This panel closes a well in a small drone's deck, over the satellite receiver. Datum: the well's centre at seat level, x across, y aft, z up.

The well is 24.1 × 32.8 mm with 2.75 mm corners. Four small ledges at its ends carry the panel at z = 0. The curved deck around it lies about 1.1 mm above the seat at the sides and 1.5 mm on the centreline; continue it flush. Each long wall leans in from 12.05 mm off the centre at the seat to 11.95 mm at a 9 mm long window in its middle, open below z = −5.4. The well's floor, at z = −6.1, is open there too, from x = ±9.7 outward; the battery slides past beneath, with its top at z = −7.4. The receiver fills x = ±9.5 up to z = −0.5.

The panel must let satellite signals through, stay on when the parcel is dropped, and come off for repair. It lives outdoors. We need 60,000 a year, from a tool without side actions.

Satellite signals rule out metal, so the panel is moulded in PC-ABS. It must be a UV-stabilised grade, as the plain one yellows and turns brittle in the sun. It measures 23.8 × 32.5 mm, which leaves 0.15 mm all round. The underside is flat for the ledges and the top follows the deck, so it is 1.1 to 1.5 mm thick.

Two hooks, 8 mm wide and about 1.2 mm thick, reach down to the windows. Their barbs stand at x = ±12.4, so each passes the wall by 0.45 mm and has to bend that much. Over 5.6 mm of length the strain is 1.5 × 1.2 × 0.45 / 5.6² = 2.6%, acceptable for a snap that is rarely opened. The receiver leaves 0.8 mm for the bending.

Above each hook the panel's edge is notched by 0.4 mm over 10 mm. The barb's top is flat, so prying the panel upward does not free it: a 0.3 mm blade goes down the notch outside the hook and, leaned outward on the deck's edge, presses the barb in by 0.45 mm. The notch also lets the upper half of the tool reach down to the barb's top. Without it the edge would overhang the barb and need a slide.

The part in build123d (millimetres):

```python
"""Top panel, drawn in the drone's axes: the brief's datum lies at (0, -3.55, 49.6)."""

from functools import cache
from build123d import *

DECK_ROWS = [  # y, crown, deck edge x and z, foot of its chamfer x and z, wing height at WING_X
    (-68, 1.2, 11.4, 40.1, 13.2, 39.7, 33.2),
    (-62, 1.1, 11.7, 43.3, 13.3, 42.9, 36.8),
    (-55, 0.9, 12.0, 46.1, 13.4, 45.5, 39.8),
    (-45, 0.6, 12.3, 48.6, 14.0, 47.1, 41.8),
    (-33, 0.5, 12.6, 50.0, 15.3, 47.3, 43.4),
    (-20, 0.4, 12.8, 50.6, 16.6, 47.0, 44.4),
    (-7, 0.4, 12.8, 50.7, 17.9, 45.9, 44.0),
    (8, 0.4, 12.8, 50.7, 19.2, 44.2, 42.2),
    (23, 0.4, 12.5, 50.5, 19.6, 43.2, 41.2),
    (39, 0.4, 12.2, 49.9, 19.6, 42.4, 40.4),
]
WING_X, WING_CROWN = 31, 0.8
CHEEK_FRONT = -43
PANEL_X = 11.9
PANEL_Y = (-19.8, 12.7)
PANEL_R = 2.6
PANEL_Z = 49.6
HOOK_Y, HOOK_X, HOOK_BARB, HOOK_Z = (-7.5, 0.5), (10.35, 11.5), 12.4, (42.7, 44.0)  # the panel's snap hooks


@cache
def deck(inset=0.0):
    """All that lies under the deck, its two chamfers and the wings."""
    sections = []
    for y, crown, deck_x, deck_z, foot_x, foot_z, wing_z in DECK_ROWS:
        drop = inset * (1.1 if y < CHEEK_FRONT else 1)
        ridge = Vector(0, y, deck_z + 2 * crown - drop)
        edge, foot = Vector(deck_x - 0.4 * inset, y, deck_z - drop), Vector(foot_x - 0.35 * inset, y, foot_z - 1.05 * drop)
        tip = Vector(WING_X, y, wing_z - 1.1 * drop)
        wing = (foot + tip) / 2 + Vector(0, 0, WING_CROWN)
        a, b, c, d = edge + (ridge - edge) * 0.06, edge + (foot - edge) * 0.2, edge + (foot - edge) * 0.85, foot + (wing - foot) * 0.06
        runs = [(a, edge, b), (b, c), (c, foot, d), (d, wing, tip), (tip, Vector(WING_X, y, 0))]
        other = [[Vector(-p.X, p.Y, p.Z) for p in reversed(run)] for run in reversed(runs)]
        runs = [*other, (other[-1][-1], ridge, a), *runs, (runs[-1][-1], other[0][0])]
        sections.append(Wire([Edge.make_bezier(*run) if len(run) == 3 else Edge.make_line(*run) for run in runs]))
    return Solid.make_loft(sections)


with BuildPart() as panel:
    with BuildSketch(Plane.XY.offset(PANEL_Z)):
        with Locations((0, sum(PANEL_Y) / 2)):
            RectangleRounded(2 * PANEL_X, PANEL_Y[1] - PANEL_Y[0], PANEL_R)
        with Locations(*[(side * (HOOK_X[1] + 1), sum(HOOK_Y) / 2) for side in (1, -1)]):
            Rectangle(2, HOOK_Y[1] - HOOK_Y[0] + 2, mode=Mode.SUBTRACT)  # pry slots
    extrude(amount=3)
    add(deck(), mode=Mode.INTERSECT)
    hook = [(HOOK_X[0] + 0.06, HOOK_Z[0]), (HOOK_X[1] - 0.05, HOOK_Z[0]), (HOOK_BARB, HOOK_Z[1] - 0.2), (HOOK_BARB, HOOK_Z[1]), (HOOK_X[1] + 0.06, HOOK_Z[1]), (HOOK_X[1], PANEL_Z), (HOOK_X[0] - 0.05, PANEL_Z)]
    with BuildSketch(Plane.XZ.offset(-HOOK_Y[1])):
        Polygon(*hook, align=None)
        mirror(about=Plane.YZ)
    extrude(amount=HOOK_Y[1] - HOOK_Y[0])

result = panel.part
```
